On top of a tap's handle, a hole gives access to the screw that locks the handle to its stem. This piece closes the hole. Taking the hole's flat floor as datum, the hole is 6.2 mm wide and the handle's surface lies 2.8 mm above the floor. The mouth is flared to 7.1 mm. The surface curves away to both sides with a radius of about 18.6 mm. Nothing loads the piece except wiping, but splashes and cleaners must stay out of the screw's hole, and it has to stay put for years. A fitter must be able to take it out without marking the handle and push it back in. It is seen at close range on polished chrome. One per tap, 20,000 a year.

A thread would need a slot in the visible face, so the plug is pushed in and held by rubber. An O-ring, 4.5 x 1, sits in a groove with a 4.6 mm root. In the 6.2 mm hole it has 0.8 mm of room, a squeeze of a fifth, which both seals and holds.

The plug is turned from CW617N bar and chromed like the handle. Its shank is 6.1 mm across and stands on the hole's floor, so it always goes in equally far. The head, 7.5 mm across with a 1 mm crown, covers the flared mouth.

The head's underside sits 0.1 mm above the surface in the middle. At its sides the handle curves away by another 0.4 mm, and there a thin blade gets under the head to lift it.

CAD program (FreeCAD, mm):

```python
"""Plug."""

import math

import FreeCAD as App
import Part
from FreeCAD import Vector

PLAY = 0.1                       # on the shank's diameter, and under the head
PLUG_HEAD_D = 7.5
PLUG_HEAD_H = 0.6
PLUG_CROWN = 1
PLUG_D, PLUG_L, PLUG_SEAL, PLUG_SEAL_Z = 6.2, 2.8, (4.5, 1), 0.6    # an O-ring holds the plug in


def dome(d, z, height):
    """A spherical crown on a circle of d at z."""
    radius = ((d / 2) ** 2 + height ** 2) / (2 * height)
    half = math.asin(d / 2 / radius) / 2
    middle = Vector(radius * math.sin(half), 0, z + height - radius * (1 - math.cos(half)))
    return Part.Arc(Vector(d / 2, 0, z), middle, Vector(0, 0, z + height)).toShape()


def gland(cord):
    """Depth and width of the groove that squeezes an O-ring by a fifth."""
    return round(0.8 * cord, 1), round(1.35 * cord, 1)


depth, width = gland(PLUG_SEAL[1])
profile = Part.makePolygon([
    Vector(0, 0, PLUG_L + PLUG_HEAD_H + PLUG_CROWN),
    Vector(0, 0, 0),
    Vector((PLUG_D - PLAY) / 2, 0, 0),
    Vector((PLUG_D - PLAY) / 2, 0, PLUG_SEAL_Z),
    Vector(PLUG_D / 2 - depth, 0, PLUG_SEAL_Z),
    Vector(PLUG_D / 2 - depth, 0, PLUG_SEAL_Z + width),
    Vector((PLUG_D - PLAY) / 2, 0, PLUG_SEAL_Z + width),
    Vector((PLUG_D - PLAY) / 2, 0, PLUG_L + PLAY),
    Vector(PLUG_HEAD_D / 2, 0, PLUG_L + PLAY),    # a blade under the head lifts it out
    Vector(PLUG_HEAD_D / 2, 0, PLUG_L + PLUG_HEAD_H),
])
crown = dome(PLUG_HEAD_D, PLUG_L + PLUG_HEAD_H, PLUG_CROWN)
plug = Part.Face(Part.Wire(profile.Edges + [crown])).revolve(Vector(0, 0, 0), Vector(0, 0, 1), 360)

result = plug
Part.show(result)
```
